This half closes a 40G plug: it shuts in card, latch and cable, and guards the card's edge. Datum: x from tip, y from centre, z from seam, positive towards this half. Millimetres.

- Cage: 18.35 wide, z=4.25 until x=52.4, then 5.85 at most; latch shoulders x=33.8. Connector: keep z<3.4 free ahead of x=7.3.
- Base: posts x=8.6–13.8, |y|>7.9, rear ramps rising from z=1.21 (x=12.6) to 1.46 (x=13.8); grooves x=35.7–51.2, |y|=5.9–7, 1 deep, open sideways behind x=41.7 over spring wells; M1.6 threads (56.1, ±5.9).
- Screws: 6 long, 3.25 into the base, heads 3.2×1.3.
- Card: x=1.7–29, 15.4 wide (16.4 ahead of x=7.5), top z=2; press it down. Clear the cable's pairs and their resin on it: from x=21.1, to z=3.1, within |y|=6.4, gathering into a Ø5.4 core at x=44.9.
- Latch: arms 4.4 high, |y|=8.615–9.075, dipping 0.9 at x=33.8–37; tips x=30.4–34.8, 1.6 high; wings x=34.8–36.4, to z=3.1; ears x=52.8–55.3, to z=3.4; stop them at 0 and 2.5 travel.
- Cable: Ø6.8 collar x=46.4–51.4; boot flange 11.4×7.6, x=51.7–54.2; neck 8.6×7.6.
- Label: 30×14×0.1, centred x=25.3.

Conductive, 200,000 a year.

Beside the card only 1.5 mm of width is left, too little for a 3.2 mm screw head, so the front is hooked. Two tongues go under the posts' ramps, the cover swings down, and two screws close the rear.

I cast it in zinc with two side slides and plate it with copper and nickel. The screw seats are cored, so nothing needs machining. They sink the heads 0.5 mm below the surface.

The connector allows a lip only 0.8 mm thick, which I thicken to 1.5 mm behind it. The lip is 15 mm wide and reaches 5.8 mm, so 39 N on its edge gives 141 MPa. That is its weak spot.

Four pips stand 0.04 mm into the card's space and pinch it down. The laps cover 15 mm of the seam on each side, locate the halves, and widen into keys over the spring wells. Notches 5.0 mm long take the 2.5 mm ears and stop the latch at both ends. The label lies in a recess 0.15 mm deep, clear of the cage.

CAD program (FreeCAD, mm):

```python
"""Cover shell."""

from math import radians, sin, tan

import FreeCAD as App
import Part
from FreeCAD import Vector

WIDTH, HEIGHT = 18.35, 8.5
SIDE, FACE = WIDTH / 2, HEIGHT / 2
NOSE_X = 52.4  # all that lies before this enters the cage
STOP_X = 4.2  # face that meets the cage's stop tab
SHOULDER_X = STOP_X + 29.6  # faces that the cage's latch flaps hold
CARD_X = STOP_X - 2.5
CARD_T = 1.0
CARD_Z = FACE - 2.25 - CARD_T  # the card's face toward the base
LENGTH = 59.5
WALL, EDGE_R, INSIDE_R, DRAFT = 0.85, 0.25, 0.4, 3
FIT_DRAFT = 1  # on faces that locate or guide
SNUG, FIT, PLAY = 0.05, 0.1, 0.15  # room at what locates, at what only passes, and round what slides
CRUSH = 0.04  # by so much the hooks and the card's pips are tight once plated, and yield as the screws shut the shells
STEP_H = 0.3
POST_X, POST_END, POST_Y = 8.6, 13.8, 7.9
HOOK_Z, HOOK_REACH, HOOK_GAP = 1.25, 0.9, 0.3  # the cover's tongues wedge under ramps in the posts
INNER_Y = POST_Y - FIT  # edge of what lies between the other shell's walls
LIP_W, LIP_T, LIP_R = 15, 0.8, 0.8
ROOT_X, ROOT_T = 7.5, 1.5  # the lip thickens behind the connector's face
ROOM_W, THROAT_W, THROAT_X, ROOM_END = 13.5, 10.4, 35, 46.2
LAP_X, LAP_Y, LAP_W, LAP_H, LAP_DRAFT = 35.8, 6, 0.9, 0.8, 5  # the cover's laps, which close the seam and locate it on the base
BULKHEAD_T, CARD_GAP = 1.2, 0.25  # walls that close the front round the card
PIP_XS, PIP_Y, PIP_D, PIP_TIP = (14.6, 28), 7.25, 0.5, 0.1  # pips of the cover pinch the card on its ledges
LABEL_X = 25.3
LABEL_L = 30
LABEL_W = 14
LABEL_R = 1.2
LABEL_MARGIN, LABEL_SINK = 0.4, 0.15
SCREW_X, SCREW_PITCH = 56.1, 11.8
SCREWS = [(SCREW_X, side * SCREW_PITCH / 2) for side in (1, -1)]
SEAT_Z, SEAT_D, CLEAR_D = 2.75, 3.7, 1.9
STROKE = 2.5
STRIP = 0.46
ARM_H, CAM_H, DIP = 4.4, 1.6, 1.0
ARM_IN = SIDE - FIT - STRIP  # an arm's inner face: with all its play, it stays within the module's width
ARM_Y, CHANNEL_Y, DIP_Y = ARM_IN + STRIP / 2, ARM_IN - PLAY, SIDE - DIP - STRIP / 2
POCKET_Y = SIDE - DIP - STRIP - SNUG  # the dip rides on this floor, which keeps the cam up under the cage's flap
LEAD_L, LEAD_DEPTH = 1, 0.35  # ramp over which a lifted flap leaves the shoulder
ARM_X, CAM_TIP = SHOULDER_X + 1, 30.4  # between these the arm is a narrow cam, in a slot through the shoulder
CREST = 0.08  # what the bend's radius takes off the cam's corner
WING_L, WING_H = 1.6, 0.9  # wings on the dip run in grooves of both shells, and hold the arm in
LUG_X = 43.8
LUG_L = 1.6
EAR_X, EAR_L, EAR_H = 52.8, 2.5, 1.2  # the ears' notches in the cover end the stroke both ways
TONGUE_END = 65.5
ARM_LINE = [(TONGUE_END, ARM_Y), (40.5, ARM_Y), (37, DIP_Y), (SHOULDER_X, DIP_Y), (SHOULDER_X - STROKE, ARM_Y + CREST), (CAM_TIP, ARM_Y - 0.4)]
SPRING_FITTED = 7.2
WELL_X, WELL_END = LUG_X - LUG_L - 2 * PLAY, LUG_X + SPRING_FITTED  # a well in the base holds each spring while the cover is off
BOOT_L = 23.5
BOOT_ROWS = [(0.1, 6.2), (11, 5.7), (BOOT_L, 4.5)]  # x, radius
FLANGE_X, FLANGE_END, FLANGE_W = 51.7, 54.2, 11.4
KEEL_X = 53.1
NECK_W, NECK_H, FLARE_L, FLARE_W, FLARE_H = 8.6, 7.6, 1.3, 10.6, 8  # the neck flares into the boot's root
COLLAR_D = 6.8
BITE_XS, BITE_H, BITE_W = (47.4, 48.9, 50.4), 0.5, 1.2  # ribs of the shells that press the collar into the jacket
CARD_END = 29

ORIGIN = Vector(0, 0, 0)
X_AXIS, Y_AXIS, Z_AXIS = Vector(1, 0, 0), Vector(0, 1, 0), Vector(0, 0, 1)


def lean(height, degrees=DRAFT):
    """How far a drafted face runs in over its height."""
    return height * tan(radians(degrees))


def polygon_face(points):
    """A flat face between corners."""
    return Part.Face(Part.makePolygon([*points, points[0]]))


def drafted(corners, height, taper=0):
    """A block on the seam, over a counterclockwise polygon."""
    run = lean(abs(height), taper)
    low = [Vector(x, y, 0) for x, y in corners]
    high = []
    for i, point in enumerate(low):
        before = (point - low[i - 1]).normalize()
        after = (low[(i + 1) % len(low)] - point).normalize()
        high.append(point + (after - before) * (run / before.cross(after).z) + Vector(0, 0, height))
    sides = [polygon_face([low[i - 1], low[i], high[i], high[i - 1]]) for i in range(len(low))]
    return Part.makeSolid(Part.makeShell([polygon_face(low), polygon_face(high), *sides]))


def span(x0, x1, y0, y1, height, taper=0):
    """A block on the seam, between two corners."""
    return drafted([(x0, y0), (x1, y0), (x1, y1), (x0, y1)], height, taper)


def rounded(corners):
    """A polygon, each corner with its own radius."""
    points = [Vector(x, y, 0) for x, y, _ in corners]
    bends = []
    for i, corner in enumerate(points):
        radius = corners[i][2]
        if not radius:
            bends.append((corner, corner, corner))
            continue
        back = (points[i - 1] - corner).normalize()
        ahead = (points[(i + 1) % len(points)] - corner).normalize()
        half = back.getAngle(ahead) / 2
        middle = (back + ahead).normalize()
        reach = radius / tan(half)
        bends.append((corner + back * reach, corner + middle * (radius / sin(half) - radius), corner + ahead * reach))
    edges = []
    for i, (start, middle, end) in enumerate(bends):
        edges.append(Part.makeLine(bends[i - 1][2], start))
        if corners[i][2]:
            edges.append(Part.Arc(start, middle, end).toShape())
    return Part.Face(Part.Wire(edges))


def upright(corners):
    """A rounded polygon that stands on the x axis."""
    return rounded(corners).rotated(ORIGIN, X_AXIS, 90)


def both_sides(corners):
    """A half outline and its mirror image about the x axis."""
    return [*corners, *((x, -y, *rest) for x, y, *rest in corners[::-1])]


def slot(x, width, height):
    """An upright slot outline across the x axis."""
    radius = height / 2
    c = width / 2 - radius
    return Part.Wire([
        Part.makeLine(Vector(x, -c, radius), Vector(x, c, radius)),
        Part.Arc(Vector(x, c, radius), Vector(x, c + radius, 0), Vector(x, c, -radius)).toShape(),
        Part.makeLine(Vector(x, c, -radius), Vector(x, -c, -radius)),
        Part.Arc(Vector(x, -c, -radius), Vector(x, -c - radius, 0), Vector(x, -c, radius)).toShape(),
    ])


def boot_anchor():
    """The part of the boot that the shells hold: flange and neck."""
    top, root = NECK_H / 2 + FIT, LENGTH + BOOT_ROWS[0][0]
    # The flange leans back, clear of the shells' thin walls in the cage
    side = [(FLANGE_X, 0), (KEEL_X - FIT, top), (FLANGE_END - lean(top), top), (FLANGE_END, 0)]
    outline = side + [(x, -z) for x, z in side[2:0:-1]]
    profile = polygon_face([Vector(x, -SIDE, z) for x, z in outline]).extrude(Vector(0, WIDTH, 0))
    flange = Part.Face(slot(FLANGE_X, FLANGE_W, NECK_H)).extrude(Vector(FLANGE_END - FLANGE_X, 0, 0)).common(profile)
    neck = Part.makeLoft(
        [slot(KEEL_X, NECK_W, NECK_H), slot(root - FLARE_L, NECK_W, NECK_H), slot(root, FLARE_W, FLARE_H)], True, True
    )
    return flange.fuse(neck)


def clamp_room():
    """Room for the shield collar, with the rings by which the shells bite the cable."""
    radius = COLLAR_D / 2
    crest = BITE_W / 2 - BITE_H / tan(radians(60))
    points = [(ROOM_END - 1, 0), (ROOM_END - 1, radius)]
    for x in BITE_XS:
        points += [(x - BITE_W / 2, radius), (x - crest, radius - BITE_H), (x + crest, radius - BITE_H), (x + BITE_W / 2, radius)]
    points += [(KEEL_X, radius), (KEEL_X, 0)]
    return polygon_face([Vector(x, y, 0) for x, y in points]).revolve(ORIGIN, X_AXIS, 360)


def laps():
    """The cover's two laps. Each widens into a key that shuts a spring's well."""
    front, key, rear = LAP_X, WELL_X - FIT, WELL_END + FIT
    lap = span(front, rear, LAP_Y, LAP_Y + LAP_W, -LAP_H, LAP_DRAFT)
    lap = lap.fuse(span(key, rear, LAP_Y, SIDE, -LAP_H, LAP_DRAFT))
    return lap.fuse(lap.mirror(ORIGIN, Y_AXIS))


def hollow(x0, x1, width):
    """A drafted room under the cover's face, rounded at its corners and round its ceiling."""
    length, height, radius = x1 - x0, FACE - WALL, 1
    run = lean(height)

    def bar(along, across):
        """The room's full section along x, as far across as its walls are straight."""
        section = upright([(-along / 2, 0, 0), (along / 2, 0, 0),
                           (along / 2 - run, height, INSIDE_R), (run - along / 2, height, INSIDE_R)])
        return section.translated(Vector(0, radius - across / 2, 0)).extrude(Vector(0, across - 2 * radius, 0))

    corner = upright([(0, 0, 0), (radius, 0, 0), (radius - run, height, INSIDE_R), (0, height, 0)]).revolve(ORIGIN, Z_AXIS, 90)
    x, y = length / 2 - radius, width / 2 - radius
    parts = [bar(width, length).rotated(ORIGIN, Z_AXIS, 90)]
    for angle, place in ((0, Vector(x, y, 0)), (90, Vector(-x, y, 0)), (180, Vector(-x, -y, 0)), (270, Vector(x, -y, 0))):
        parts.append(corner.rotated(ORIGIN, Z_AXIS, angle).translated(place))
    room = bar(length, width).multiFuse(parts).removeSplitter()
    return room.translated(Vector((x0 + x1) / 2, 0, 0))


def shell_room(front):
    """All that the cover leaves free along the seam, behind a bulkhead that ends at x = front."""
    edge = ARM_H / 2 + PLAY
    floor = POCKET_Y - lean(edge, FIT_DRAFT / 2)
    ramp_end, ramp_start = (x + STROKE + 4 * PLAY for x, _ in ARM_LINE[1:3])
    # Channel for an arm
    rooms = [span(SHOULDER_X + 1, LENGTH + 1, CHANNEL_Y, SIDE, edge)]
    # Latch pocket behind the shoulder, and the cam's slot through the shoulder
    rooms.append(drafted(
        [(SHOULDER_X - 2 * LEAD_L, SIDE + LEAD_DEPTH), (SHOULDER_X, SIDE - LEAD_DEPTH), (SHOULDER_X, floor),
         (ramp_start, floor), (ramp_end, CHANNEL_Y + FIT), (ramp_end, SIDE + LEAD_DEPTH)],
        edge, FIT_DRAFT / 2,
    ))
    rooms.append(span(CAM_TIP - 2 * PLAY, ARM_X, floor, SIDE + LEAD_DEPTH, CAM_H / 2 + PLAY, FIT_DRAFT / 2))
    # Grooves for the wings, as long as the slider's way in
    rooms.append(span(ARM_X - 2 * PLAY, ARM_X + WING_L + STROKE + 4 * PLAY, floor, SIDE - DIP + FIT + POCKET_Y - floor,
                      edge + WING_H, FIT_DRAFT / 2))
    rooms += [room.mirror(ORIGIN, Y_AXIS) for room in rooms]
    rooms += [room.mirror(ORIGIN, Z_AXIS) for room in rooms]
    # Room for the card's parts, and the throat where the pairs gather
    for x0, x1, width in ((front, THROAT_X, ROOM_W), (THROAT_X - 3, ROOM_END, THROAT_W)):
        rooms.append(hollow(x0, x1, width))
    # Ribbed clamp for the shield collar, and the boot's seat
    return [*rooms, clamp_room(), boot_anchor()]


top, lip_z, root_z = FACE + STEP_H, FACE - LIP_T, FACE - ROOT_T
wall_x, tongue_x, rebate_z = POST_END + HOOK_GAP, POST_END - HOOK_REACH, CARD_Z + CARD_T + PLAY

# Side view: lip, tongue for the hook, seam, and the step where the cage ends
side_view = upright([(CARD_X, FACE, EDGE_R), (CARD_X, lip_z, EDGE_R), (ROOT_X, lip_z, INSIDE_R), (POST_X, root_z, INSIDE_R),
                     (wall_x, root_z, 0), (wall_x, HOOK_Z, HOOK_GAP), (tongue_x, HOOK_Z, 0), (tongue_x, HOOK_GAP, 0),
                     (wall_x, 0, 0), (LENGTH - lean(FACE, 1), 0, 0), (LENGTH, top, 0), (NOSE_X, top, 0), (NOSE_X, FACE, 0)])
cover = side_view.translated(Vector(0, -SIDE, 0)).extrude(Vector(0, WIDTH, 0))

# The lip's plan, which leaves room for the base's posts
lip_plan = rounded(both_sides([(CARD_X, LIP_W / 2, LIP_R), (POST_X - 0.6, LIP_W / 2, LIP_R), (POST_X, INNER_Y, LIP_R), (wall_x, INNER_Y, 0)]))
lip = lip_plan.translated(Vector(0, 0, root_z)).extrude(Vector(0, 0, ROOT_T))
post_room = Part.makeBox(wall_x, 2 * WIDTH, ROOT_T, Vector(0, -WIDTH, root_z)).cut(lip)
cover = cover.cut(post_room)

# The long edges where the two sides meet the outer faces
long_edges = [
    e for e in cover.Edges
    if abs(e.Vertexes[0].X - e.Vertexes[-1].X) > 1
    and all(abs(abs(v.Y) - SIDE) < 0.01 and v.Z > FACE - 0.01 for v in e.Vertexes)
]
cover = cover.makeFillet(EDGE_R, long_edges)

# Rebate for the card's edges, the gap between card and bulkhead, and the pips
cover = cover.cut(span(0, CARD_END + CARD_GAP, -POST_Y, POST_Y, rebate_z, FIT_DRAFT))
gap_x, gap_y = wall_x + 2 * BULKHEAD_T, ROOM_W / 2 - CARD_GAP
cover = cover.cut(span(-gap_x, gap_x, -gap_y, gap_y, rebate_z + CARD_GAP, DRAFT))
for x in PIP_XS:
    for side in (1, -1):
        pip = Part.makeCone(PIP_TIP / 2, PIP_D / 2, PLAY + CRUSH, Vector(x, side * PIP_Y, rebate_z - PLAY - CRUSH))
        cover = cover.fuse(pip)

cover = cover.fuse(laps())
for room in shell_room(wall_x + BULKHEAD_T):
    cover = cover.cut(room)

# Notches in which the slider's ears travel
notch = span(EAR_X, EAR_X + EAR_L + STROKE, CHANNEL_Y, SIDE, ARM_H / 2 + EAR_H + PLAY)
cover = cover.cut(notch).cut(notch.mirror(ORIGIN, Y_AXIS))

# Recess for the label, seats for the screws
label_x, label_y, label_r = LABEL_L / 2 + LABEL_MARGIN, LABEL_W / 2 + LABEL_MARGIN, LABEL_R + LABEL_MARGIN
label_plan = rounded(both_sides([(LABEL_X + label_x, label_y, label_r), (LABEL_X - label_x, label_y, label_r)]))
label = label_plan.translated(Vector(0, 0, FACE - LABEL_SINK)).extrude(Vector(0, 0, LABEL_SINK))
cover = cover.cut(label)
for z, end, diameter, draft in ((0, SEAT_Z, CLEAR_D, DRAFT), (SEAT_Z, top, SEAT_D, 2 * DRAFT)):
    for x, y in SCREWS:
        seat = Part.makeCone(diameter / 2, diameter / 2 + lean(end - z, draft), end - z, Vector(x, y, z))
        cover = cover.cut(seat)

result = cover.removeSplitter()
Part.show(result)
```
